Needed: 100,000 a year of the body of a toy quadcopter shaped like a flying wing with 45-degree leading edges. It gives the shape and softens a 1 m fall.

Datum: middle of the rotor pattern, z = 0 at the top of the duct rims, nose toward -x; mm.

- Fits within 340 span and 260 length; mass 18 g at most.
- Duct linings, 64.3 outside diameter, drop in from above at (±56.5, 0) and (0, ±52).
- The side ducts' rims sit at z -1.2; a frame plate lies below at z -13.
- Guard bosses, 3.7 diameter, pass down to frame lugs at (-78.3, ±29.9, -9.5), (±29.9, ±73.8, -10.5) and (78.8, ±30.7, -13). The screws there clamp this part, which must not rattle.
- A flight board 37 × 26 lies over the middle at z -7.5, under a pod of 18.5 radius.
- The front guard caps the nose and has two more bosses, 3.7 diameter, at (-96.5, ±9). The rear guard's tail lies on this part at z -6.7, with a peg of 2 diameter at (102, 0).
- The guards' tabs, 3.8 wide, reach into the pod's top at x -18.2 and 19.2. A power button with a flange of 7.9 diameter stands at (9.5, 0).
- A camera head 3 × 6 × 6, tilted 10 degrees down, sits under the nose with its middle at (-108, 0, -13.4); this part holds it down. Its lead runs round the front duct on the -y side.
- On the frame plate, lamp flanges of 3.8 diameter stand 1 high at (-19.5, ±19), and this part bears on the roots of the landing legs at (36.5, ±53.5).
- The shop's foam weighs 150 g/L, and its thinnest plastic wall is 0.75.

Mass decides the material. A 3.2 mm foam skin at 150 g/L weighs 0.48 kg/m², against 0.68 for a 0.75 mm polypropylene shell, and it gives way in a crash. I mould the wing in one piece, with the mould parting along the leading and trailing edges.

Solid foam of this density would be too heavy, so pockets from below leave a skin. What stays solid has work to do: a 6.5 mm bead behind the leading edge, 3.5 mm along the trailing edge, a 3.2 mm wall round each duct and a spar of the same width to each tip. My estimate is about 16 g, to be weighed.

At every lug the foam is 0.4 mm deeper than the gap, so the screws squeeze it tight. With a flat underside the foam at the rear lugs is only as deep as the gap, 14.3 mm, so nothing squeezes it and a wing that comes out a little thin can rattle there. So a pad round each rear lug reaches 0.4 mm lower, to z -13.4, and makes the foam 14.7 mm deep. A room of 47 × 40 mm under the pod takes the flight board, cut back where the duct walls need the foam. The bores have 0.7 degrees of draft and clear the linings.

A pocket that runs right up to the front duct's wall leaves the slit for the camera's lead without walls between x -62 and -30, so the lead can hang out below the wing. So the foam fills that pocket out to 3.2 mm beyond the slit. I do the same on the other side, to keep the wing even; together this adds less than 0.5 g.

CAD program (CadQuery, mm):

```python
"""Wing."""

import cadquery as cq
from math import cos, radians, sin, sqrt, tan

ARM_X, ARM_Y = 56.5, 52
ROTORS = {"front": (-ARM_X, 0, 0, 1, 35), "right": (0, ARM_Y, -90, -1, -3), "rear": (ARM_X, 0, 180, 1, -8), "left": (0, -ARM_Y, 90, -1, -74)}
SPOKE_ANGLE = 126  # the guards' bosses and their lugs (ears), each way from the line toward the middle
EAR_R = {"front": 37, "right": 37, "rear": 38, "left": 37}
LUG_Z = {"front": -9.5, "right": -10.5, "rear": -13, "left": -10.5}  # where a guard's boss meets the frame's lug
DRAFT = 1
WING_TOP, WING_EDGE, WING_BOTTOM = -1.2, -7.5, -13
LEAD_EDGE, OUTER_EDGE, INNER_EDGE = 117.5, 72, 131.7  # the 45 degree edges: y - x, y - x and y + x
LEAD_ROUND, TRAIL_BAND, NOTCH_R, FOAM_NOSE_R = 26, 16, 12, 3
LEAD_ARCS = (10, 25, 52, 90)  # the nose is a quarter of an oval, in arcs that meet at these angles
UNDERSIDE, UNDERSIDE_R = [(1.2, -8), (20, -8), (36, WING_BOTTOM)], 5  # behind the leading edge, height
HALF_SPAN, TIP_X, TIP_R = 152.5, 40.5, 27
TIP_RISE, TAIL_RISE = [(76, WING_BOTTOM), (90, -10.1), (155, -9)], (82, 6)  # the underside: y and z toward a tip; x and slope toward the tail
ROOT_CORNER_Y, BLOCK_CORNER, FOAM_TAIL = 47.5, (78.5, 42.3), 111
BORE_R, BORE_DRAFT = 32.4, 0.7
HUMP_R, HUMP_Z, HUMP_SLOPE, HUMP_END, HUMP_EAVES = 18.5, -4.6, 6.3, 27.5, 3.5
INTAKE = [(-45, 29), (-40.2, 36.6), (-43.6, 40.2), (-41, 43), (-42, 47.2), (-32, 48), (-15, 16), (-31, 16)]
INTAKE_Z, SCOOP, SCOOP_SIZE, SCOOP_Z = 0.3, (-32.2, 31.2), (14, 5.8), 4
BLOCK, BLOCK_Z, TAIL_Z = [(47, 28), (56, 41.8), (81, 41.8), (90, 31.5), (79, 20.5)], 1.3, -6.7
VENTS = [(-61, 41), (-43, 58), (-4, 95), (15, 94), (18, 118), (39.5, 139), (41, 61), (47, 45), (35, 116), (52, 135), (36, 89), (53, 72), (67, 57),
         (-38.4, 42), (-24.4, 22), (15.5, 13), (-16, 12.5), (26, 24), (35, 35), (62, 38), (73, 37.5), (-34.4, 33.8)]  # marks of the mould's steam vents
VENT_R, PIP_D, PIP_H = 1.4, 0.9, 0.25
ROOM, ROOM_Z, FOAM_WALL = (47, 40), -4.4, 3.2  # room for the electronics
LEAD_BEAD, TRAIL_BEAD, SPAR_AT, SEAT_R, POCKET_R = 6.5, 3.5, 17, 6.5, 1.5  # what stays solid under the wing, from its edges and round the lugs
POCKET_X, POCKET_Y, POCKET_TIP = (-62, 75), 23.5, 186  # ends of the pockets; POCKET_TIP: x + y
SLIT_R, SLIT_W, SLIT_Z, SLIT_START, SLIT_END_X = 36.8, 1.2, -6.6, 36, -75  # takes the camera's lead round the front duct; SLIT_START: degrees off the line toward the middle
PRELOAD = 0.4  # the frame's lugs press so far into the foam, as does the camera's top
DUCT_R = 31
RIM_R = 34.8
EAR_D = 5.4
BOSS_D = 3.6
NOSE_WALL, NOSE_JOINT, NOSE_SLOPE, NOSE_LEVEL_X = 1, -39, 1.5, -29  # NOSE_JOINT: x + y of the cap's rear edge
NOSE_BOSS = (-96.5, 9)
TAIL_PEG = (102, 0)
PEG_D = 2
SIDE_FLAT = 33.5
COVER_SCREWS = (-18.2, 19.2)
BUTTON_X = 9.5
BUTTON_FLANGE_D = 7.9
LUG_D = 5.4
MAIN_WHEEL = (36.5, 53.5)
LEG_W = 7
CAMERA = (3, 6, 6)
CAMERA_AT = (-108, -13.4)
CAMERA_TILT = 10
LAMP = (-19.5, 19)
LAMP_FLANGE = (3.8, 1)


def sides(x, y):
    return [(x, y), (x, -y)]


def both_sides(half):
    """A closed outline from its right half, which starts and ends on the centre line."""
    return half + [(x, -y) for x, y in half[-2:0:-1]]


def polar(r, angle):
    return r * cos(radians(angle)), r * sin(radians(angle))


def in_duct(name, shape, turn=0):
    """Places a shape in a rotor's own frame: the origin on its axis, +x toward the middle of the rotor pattern."""
    x, y, heading = ROTORS[name][:3]
    return shape.rotate((0, 0, 0), (0, 0, 1), heading + turn).translate((x, y, 0))


def ears(name):
    x, y, heading = ROTORS[name][:3]
    spokes = [polar(EAR_R[name], heading + side * SPOKE_ANGLE) for side in (1, -1)]
    return [(x + dx, y + dy) for dx, dy in spokes]


CAMERA_PLACE = cq.Location((CAMERA_AT[0], 0, CAMERA_AT[1]), (0, 1, 0), -CAMERA_TILT)


def on_camera(x, z):
    """A point of the camera's side view, in the airframe's side view."""
    at = (CAMERA_PLACE * cq.Location((x, 0, z))).toTuple()[0]
    return at[0], at[2]


def rounding(before, corner, after, r):
    """The two ends of the arc that rounds a corner."""
    before, corner, after = cq.Vector(before), cq.Vector(corner), cq.Vector(after)
    back, on = (before - corner).normalized(), (after - corner).normalized()
    reach = r / tan(back.getAngle(on) / 2)
    return [(corner + way * reach).toTuple()[:2] for way in (back, on)]


def outline(points):
    area = sum(a[0] * b[1] - a[1] * b[0] for a, b in zip(points, points[1:] + points[:1]))
    points = points if area > 0 else points[::-1]
    return cq.Sketch().polygon(points + points[:1])


def oblong(x0, x1, y0, y1, r=0):
    shape = cq.Sketch().push([((x0 + x1) / 2, (y0 + y1) / 2)]).rect(abs(x1 - x0), abs(y1 - y0)).reset()
    return shape.vertices().fillet(r).reset() if r else shape


def prism(plan, z0, z1, draft=0):
    """A plan drawn from z0 up or down to z1, narrowing by the draft."""
    solid = cq.Workplane().placeSketch(plan).extrude(abs(z1 - z0), taper=draft)
    return (solid if z1 > z0 else solid.mirror("XY")).translate((0, 0, z0))


def post(x, y, z0, z1, d, draft=DRAFT):
    """A round boss or hole of diameter d at z0, narrowing toward z1."""
    profile = [(0, z0), (d / 2, z0), (d / 2 - abs(z1 - z0) * tan(radians(draft)), z1), (0, z1)]
    return cq.Workplane("XZ").polyline(profile).close().revolve(360, (0, 0), (0, 1)).translate((x, y, 0))


def across(points, width):
    """A side view (x, z) drawn evenly to both sides."""
    return cq.Workplane("XZ").polyline(points).close().extrude(width / 2, both=True)


def below(z, slope=0, x=0):
    """All under a plane that passes through (x, z) and rises toward +x."""
    rise = 200 * tan(radians(slope))
    return across([(x - 200, -80), (x + 200, -80), (x + 200, z + rise), (x - 200, z - rise)], 400)


def pair(shape):
    return shape.mirror("XZ", union=True)


def together(shapes):
    """Separate solids, to be added or taken off at once."""
    return cq.Workplane().newObject([solid for shape in shapes for solid in shape.solids().vals()])


def hump(r, x0, x1):
    """The pod's arch, which falls toward the tail."""
    plane = cq.Plane((0, 0, HUMP_Z), (0, 1, 0), (cos(radians(HUMP_SLOPE)), 0, -sin(radians(HUMP_SLOPE))))
    return (
        cq.Workplane(plane)
        .moveTo(*polar(r, 1))
        .threePointArc((0, r), polar(r, 179))
        .lineTo(-r - 0.25, -15)
        .lineTo(r + 0.25, -15)
        .close()
        .extrude(50, both=True)
        .intersect(prism(oblong(x0, x1, -30, 30), WING_EDGE, 25, DRAFT))
    )


def aerofoil():
    """The wing's section, run along both leading edges."""
    root = cq.Plane((-LEAD_EDGE, 0, 0), (1, -1, 0), (-1, -1, 0))
    height = WING_TOP - WING_EDGE
    section = cq.Workplane(root).moveTo(0, WING_EDGE - 1).lineTo(0, WING_EDGE, forConstruction=True)  # the nose starts upright
    for angle in LEAD_ARCS:
        end = (LEAD_ROUND - LEAD_ROUND * cos(radians(angle)), WING_EDGE + height * sin(radians(angle)))
        section = section.tangentArcPoint(end, relative=False)
    section = section.lineTo(200, WING_TOP).lineTo(200, WING_BOTTOM).lineTo(*UNDERSIDE[2])
    for corner in ((UNDERSIDE[2], UNDERSIDE[1], UNDERSIDE[0]), (UNDERSIDE[1], UNDERSIDE[0], (0, WING_EDGE))):
        start, end = rounding(*corner, UNDERSIDE_R)
        section = section.lineTo(*start).tangentArcPoint(end, relative=False)
    right = cq.Workplane().box(600, 400, 100, centered=(True, False, True))
    return pair(section.close().extrude(240, both=True).intersect(right))


def wing_plan():
    notch = ((INNER_EDGE - OUTER_EDGE) / 2, (INNER_EDGE + OUTER_EDGE) / 2)
    tips = (  # rounded tips
        oblong(-130, 130, TIP_R - HALF_SPAN - 4, HALF_SPAN - TIP_R + 4)
        .face(outline(both_sides([(-130, 0), (-130, 170), (15, 170), (TIP_X, HALF_SPAN - TIP_R), (TIP_X, 0)])))
        .push(sides(TIP_X, HALF_SPAN - TIP_R))
        .circle(TIP_R)
        .reset()
        .clean()
    )
    return (
        outline(both_sides([(-LEAD_EDGE - 3, 0), (45, 48 + LEAD_EDGE), (72, 72 + OUTER_EDGE), notch, (INNER_EDGE - ROOT_CORNER_Y, ROOT_CORNER_Y), BLOCK_CORNER, (FOAM_TAIL, 0)]))
        .vertices(cq.selectors.BoxSelector((notch[0] - 0.01, -200, -1), (notch[0] + 0.01, 200, 1)))
        .fillet(NOTCH_R)
        .reset()
        .vertices(cq.selectors.BoxSelector((BLOCK_CORNER[0] - 0.01, -200, -1), (200, 200, 1)))
        .fillet(2.5)
        .reset()
        .face(tips, mode="i")
        .clean()
    )


def trailing_bevel(profile):
    """A cutter run along the right trailing edge; profile: (distance from the edge, z), its first three points on an arc."""
    start, end = (75, 75 + OUTER_EDGE), (90, INNER_EDGE - 90)
    notch = ((INNER_EDGE - OUTER_EDGE) / 2, (INNER_EDGE + OUTER_EDGE) / 2)
    arc_start, arc_end = rounding(start, notch, end, NOTCH_R)
    edge = cq.Workplane().moveTo(*start).lineTo(*arc_start).tangentArcPoint(arc_end, relative=False).lineTo(*end)
    return (
        cq.Workplane(cq.Plane((*start, 0), (-1, 1, 0), (1, 1, 0)))
        .moveTo(*profile[0])
        .threePointArc(profile[1], profile[2])
        .lineTo(*profile[3])
        .lineTo(*profile[4])
        .close()
        .sweep(edge, transition="transformed")
    )


def tip_rounding():
    return (
        cq.Workplane("XZ")
        .moveTo(TIP_R + 0.1, -6.6)
        .threePointArc((TIP_R - 1.6, -3), (TIP_R - 6, -1))
        .lineTo(TIP_R - 6, 0)
        .lineTo(TIP_R + 0.1, 0)
        .close()
        .revolve(115, (0, 0), (0, 1))
        .rotate((0, 0, 0), (0, 0, 1), 10)
        .translate((TIP_X, HALF_SPAN - TIP_R, 0))
    )


def scoop():
    plan = oblong(-SCOOP_SIZE[0] / 2, SCOOP_SIZE[0] / 2, -SCOOP_SIZE[1] / 2, SCOOP_SIZE[1] / 2, 2)
    solid = prism(plan, INTAKE_Z - 0.5, SCOOP_Z, 4).faces(">Z").edges().fillet(1)
    return solid.rotate((0, 0, 0), (0, 0, 1), -50).translate((*SCOOP, 0))


def rear_blocks():
    return pair(prism(outline(BLOCK), WING_EDGE, BLOCK_Z, 4))


def tail_step():
    """What is taken off the wing where the tail lies."""
    return across([(77, TAIL_Z), (130, TAIL_Z), (130, 10), (75, 10)], 66)


def bores():
    return [post(*ROTORS[name][:2], WING_BOTTOM, HUMP_EAVES if name == "rear" else 20, 2 * BORE_R, BORE_DRAFT) for name in ROTORS]


def wing_room():
    """Hollow under the hump for the flight board, shut against the rotors' wash; air comes in from below, through the frame, and leaves past the guards' tabs"""
    plan = (
        oblong(-ROOM[0] / 2, ROOM[0] / 2, -ROOM[1] / 2, ROOM[1] / 2, 1)
        .push([rotor[:2] for rotor in ROTORS.values()])
        .circle(BORE_R + FOAM_WALL, mode="s")
        .reset()
        .clean()
    )
    return (
        hump(HUMP_R - FOAM_WALL, -30, 30)
        .union(below(ROOM_Z))
        .intersect(prism(plan, WING_BOTTOM, 16, BORE_DRAFT))
        .union(together([post(x, y, WING_BOTTOM, WING_BOTTOM + LAMP_FLANGE[1], LAMP_FLANGE[0] + 0.4) for x, y in sides(*LAMP)]))  # the foam lies on the lamps' flanges
    )


def upper_bevel():
    return trailing_bevel([(-0.5, -7.2), (7, -3.4), (TRAIL_BAND, -1), (TRAIL_BAND, 0), (-0.5, 0)])


def wing_pockets():
    lead, outer, inner = LEAD_EDGE - LEAD_BEAD * sqrt(2), OUTER_EDGE + TRAIL_BEAD * sqrt(2), INNER_EDGE - TRAIL_BEAD * sqrt(2)
    (front, rear), notch = POCKET_X, ((inner - outer) / 2, (inner + outer) / 2)
    tip = [((POCKET_TIP - edge) / 2, (POCKET_TIP + edge) / 2) for edge in (lead, outer)]
    plan = (
        outline([(front, POCKET_Y), (front, front + lead), *tip, notch, (rear, inner - rear), (rear, POCKET_Y)])
        .vertices(cq.selectors.BoxSelector((notch[0] - 0.01, -200, -1), (notch[0] + 0.01, 200, 1)))
        .fillet(NOTCH_R + TRAIL_BEAD)
        .reset()
        .push([rotor[:2] for rotor in ROTORS.values()])
        .circle(BORE_R + FOAM_WALL, mode="s")
        .reset()
        .push(ears("right") + ears("rear"))
        .circle(SEAT_R, mode="s")
        .reset()
        .face(oblong(0, MAIN_WHEEL[0] + LEG_W / 2, MAIN_WHEEL[1] - LEG_W, MAIN_WHEEL[1] + LEG_W), mode="s")  # bears on the landing leg
        .face(oblong(front - 1, 0, 0, SLIT_R + SLIT_W / 2 + FOAM_WALL), mode="s")  # walls in the slit for the camera's lead
        .push([cq.Location((0, LEAD_EDGE - SPAR_AT * sqrt(2), 0), (0, 0, 1), 45)])
        .face(oblong(-15, 80, -FOAM_WALL / 2, FOAM_WALL / 2), mode="s")
        .reset()
        .clean()
    )
    plans = [wire for face in plan if face.Area() > 30 for core in face.outerWire().offset2D(-POCKET_R) for wire in core.offset2D(POCKET_R)]
    pockets = together([prism(cq.Sketch().face(wire), WING_BOTTOM, WING_TOP - FOAM_WALL + 0.5, 2) for wire in plans])
    return pair(
        aerofoil()
        .translate((0, 0, -FOAM_WALL))
        .intersect(pockets)
        .cut(upper_bevel().translate((0, 0, -FOAM_WALL)))
    )


def lead_slit():
    """The camera's lead is pressed into it"""
    r0, r1, middle = SLIT_R - SLIT_W / 2, SLIT_R + SLIT_W / 2, -(90 + SLIT_START) / 2
    slit = (
        cq.Workplane(origin=(0, 0, WING_BOTTOM))
        .moveTo(SLIT_END_X + ARM_X, -r1)
        .lineTo(0, -r1)
        .threePointArc(polar(r1, middle), polar(r1, -SLIT_START))
        .lineTo(*polar(r0, -SLIT_START))
        .threePointArc(polar(r0, middle), (0, -r0))
        .lineTo(SLIT_END_X + ARM_X, -r0)
        .close()
        .extrude(SLIT_Z - WING_BOTTOM, taper=BORE_DRAFT)
    )
    return in_duct("front", slit)


def camera_pad():
    """Presses on the top and back of the camera's head"""
    top, back = CAMERA[2] / 2 - PRELOAD, CAMERA[0] / 2 - PRELOAD / 2
    front, low = on_camera(0.2 - CAMERA[0] / 2, top), on_camera(back, top - 1)
    return across([(front[0] - 0.1, WING_EDGE), front, on_camera(back, top), low, (low[0] + 3, low[1]), (low[0] + 3.2, WING_EDGE)], CAMERA[1] - 0.4)


def lug_pockets():
    """Room under the wing for the side ducts' rear lugs"""
    plan = oblong(DUCT_R - 3, EAR_R["right"] + LUG_D / 2 + 0.6, -LUG_D / 2 - 0.6, LUG_D / 2 + 0.6, LUG_D / 2)
    return pair(in_duct("right", prism(plan, WING_BOTTOM, LUG_Z["right"] - PRELOAD, 3), SPOKE_ANGLE))


def nose_plan():
    edge = LEAD_EDGE + NOSE_WALL * sqrt(2)
    return (
        outline(both_sides([(-edge, 0), ((NOSE_JOINT - edge) / 2, (NOSE_JOINT + edge) / 2), (NOSE_JOINT, 0)]))
        .vertices("<X")
        .fillet(FOAM_NOSE_R + NOSE_WALL)
        .reset()
    )


def side_rim_plan():
    plan = cq.Sketch().circle(RIM_R)
    for angle in (SPOKE_ANGLE, -SPOKE_ANGLE):
        plan = plan.push([polar(EAR_R["right"] - 2, angle)]).slot(4, EAR_D, angle).reset()
    return plan.face(oblong(SIDE_FLAT, 50, -20, 20), mode="s").clean()


def boss_holes():
    """For the guards' bosses and pegs"""
    r = BOSS_D / 2 + 0.35
    holes = [post(x, y, WING_BOTTOM - PRELOAD, 4, 2 * r, BORE_DRAFT) for x, y in (*ears("rear"), *sides(*NOSE_BOSS))]  # right through the rear lugs' pads
    holes += [in_duct(name, prism(oblong(DUCT_R - 3, EAR_R[name] + r, -r, r, r - 0.3), WING_BOTTOM, 1, BORE_DRAFT), side * SPOKE_ANGLE)
              for name in ("front", "right", "left") for side in (1, -1)]  # open to the duct, where the foam would be too thin
    return holes + [post(*TAIL_PEG, WING_BOTTOM, 0, PEG_D + 0.4, BORE_DRAFT)]


def hump_holes():
    """For the button and the guards' tabs"""
    holes = [post(BUTTON_X, 0, 20, 5, BUTTON_FLANGE_D + 1)]
    for x, reach, floor in zip(COVER_SCREWS, (-27, 30), (11.5, HUMP_EAVES - 0.5)):
        start = x + (3 if reach < 0 else -3)
        holes.append(prism(oblong(start, reach, -2.9, 2.9, 2), 20, floor, DRAFT))
    return holes


def make_wing():
    plan = wing_plan()
    upper = prism(plan, WING_EDGE, 3, 4)
    wing = (
        upper.union(prism(plan, WING_EDGE, WING_BOTTOM - 0.5, 4))
        .intersect(aerofoil())
        .cut(pair(upper_bevel()))
        .cut(pair(trailing_bevel([(-0.5, -10.2), (6, -12), (12, -13.2), (12, -14), (-0.5, -14)])))
        .cut(pair(tip_rounding()))
        .cut(pair(across([*TIP_RISE, (TIP_RISE[-1][0], -20), (TIP_RISE[0][0], -20)], 300).rotate((0, 0, 0), (0, 0, 1), 90)))
        .cut(below(WING_BOTTOM, TAIL_RISE[1], TAIL_RISE[0]))
        .cut(prism(oblong(-125, FOAM_NOSE_R * (sqrt(2) - 1) - LEAD_EDGE + 0.9, -5, 5), -10, 0))  # blunt under the nose cap
        .cut(tail_step())
    )

    # blocks beside the rear duct
    wing = wing.union(rear_blocks().intersect(upper))

    # level seats for the side rims
    wing = wing.union(pair(in_duct("right", prism(side_rim_plan(), WING_EDGE + 1, WING_TOP))))

    # zigzag intakes between the rims
    rims = together([post(*ROTORS[name][:2], 1, -4, 2 * RIM_R + 0.6, 2) for name in ("front", "right", "left")])
    wing = wing.union(pair(prism(outline(INTAKE), WING_TOP - 1.5, INTAKE_Z, 6)).cut(rims))
    wing = wing.union(pair(scoop()))

    # sloping seat of the front guard
    seat = nose_plan().push([(-ARM_X, 0)]).circle(RIM_R + 0.1).reset().clean()
    wing = wing.cut(prism(seat, -6, -1).cut(below(WING_TOP, NOSE_SLOPE, NOSE_LEVEL_X)))

    wing = wing.union(hump(HUMP_R, -34, HUMP_END))
    for name, side, reach in (("front", 1, 3.8), ("right", -1, 6)):  # pads that lie on the forward lugs
        pad = prism(oblong(DUCT_R - 7, EAR_R[name] + reach, -6.2, 6.2, 5), WING_EDGE - 0.1, LUG_Z[name] - PRELOAD, 8)
        wing = wing.union(pair(in_duct(name, pad, side * SPOKE_ANGLE)))
    wing = (
        wing.union(together([post(x, y, WING_BOTTOM + 1, LUG_Z["rear"] - PRELOAD, LUG_D + 3, 8) for x, y in ears("rear")]))  # pads that lie on the rear lugs
        .union(camera_pad())
        .cut(together(bores()))
        .cut(together([wing_room(), wing_pockets(), lug_pockets()]))
        .cut(lead_slit())
        .cut(together(boss_holes() + hump_holes()))
    )

    # each pip stands on the foam's top, found along an upright line
    marks = [(x + dx, y + dy) for x, y in VENTS for dx, dy in [(0, 0), *[polar(VENT_R, 60 * k) for k in range(6)]]]
    lines = cq.Compound.makeCompound([cq.Edge.makeLine(cq.Vector(x, y, 30), cq.Vector(x, y, -30)) for x, y in marks])
    tops = {}
    for vertex in lines.intersect(wing.val()).Vertices():
        x, y, z = vertex.toTuple()
        mark = (round(x, 4), round(y, 4))
        tops[mark] = max(z, tops.get(mark, z))
    pips = [post(x, side * y, top - 1, top + PIP_H, PIP_D, 0) for (x, y), top in tops.items() for side in (1, -1)]
    return wing.union(together(pips))


result = make_wing()
```
